Apprentices' fingers must stay out of a toothed-belt drive on the back of a conveyor support. Design the cover.

Datum: the support's outer face, on the deck directly below the drum shaft; z up, depth away from the face. The large pulley with its belt has a 20.2 mm radius at z = 82.5. The small pulley has an 11.5 mm radius at z = 23.3 and shifts 1.2 mm up or down. Both drives end 19.5 mm from the face. Motor screw heads lie within 18.3 mm of the centre line and between z = 5 and 42. M3 threads, 6 mm deep, wait at x = ±29.5, z = 38.

The support slides along the deck when the belt is tensioned, and the cover goes with it. You have 26 mm of depth and 35 mm to each side. It comes off only for service, and it is in view. 50 a year.

The cover follows what it encloses: round about the large pulley, straight-sided below to take in the motor's screws. The outer radius is 23.5 mm with a 2 mm wall, which leaves 1.3 mm round the belt. It is 23 mm deep, so the shaft's end has 1.5 mm inside. The lower edge stops 1 mm above the deck, so it closes the gap to fingers yet doesn't drag when the support slides.

Two ears, 3 mm thick, reach out to the threads with 3.4 mm holes. They end 34.5 mm from the centre line, inside the 35 mm allowed.

A deep closed shell with ears would need several folds and welds in sheet, and 50 a year don't pay for a mould. Nylon powder printing makes it in one piece in PA12, tough enough for knocks, and needs no supports inside. The outer rim is rounded by 2 mm. It is printed with its show face down and then dyed.

CAD program (build123d, mm):

```python
"""Drive guard. Cover over the toothed belt; its rim is at z = 0, and y counts from the deck."""

from build123d import *

CLEAR = {3: 3.4, 4: 4.5, 5: 5.5}
AXLE_H = 82.5
GUARD_R, GUARD_DEPTH, GUARD_WALL, GUARD_SILL, GUARD_CORNER = 23.5, 23, 2, 1, 5
GUARD_EAR_D, GUARD_EAR_T, GUARD_SCREWS, GUARD_SCREW_H = 10, 3, 59, 38


def pair(span):
    return (-span / 2, span / 2)


def guard_outline(inset):
    """Round about the drum's shaft, and square round the motor's screws."""
    with BuildSketch() as outline:
        with Locations((0, AXLE_H)):
            Circle(GUARD_R - inset)
            Rectangle(2 * (GUARD_R - inset), AXLE_H - GUARD_SILL - inset, align=(Align.CENTER, Align.MAX))
        fillet(outline.vertices().group_by(Axis.Y)[0], GUARD_CORNER - inset)
    return outline.sketch


with BuildPart() as guard:
    extrude(guard_outline(0), GUARD_DEPTH)
    fillet(guard.edges().group_by(Axis.Z)[-1], GUARD_WALL)
    with BuildSketch():
        with Locations((0, GUARD_SCREW_H)):
            SlotCenterToCenter(GUARD_SCREWS, GUARD_EAR_D)
    extrude(amount=GUARD_EAR_T)
    extrude(guard_outline(GUARD_WALL), GUARD_DEPTH - GUARD_WALL, mode=Mode.SUBTRACT)
    with Locations(*((x, GUARD_SCREW_H) for x in pair(GUARD_SCREWS))):
        Hole(CLEAR[3] / 2)

result = guard.part
```
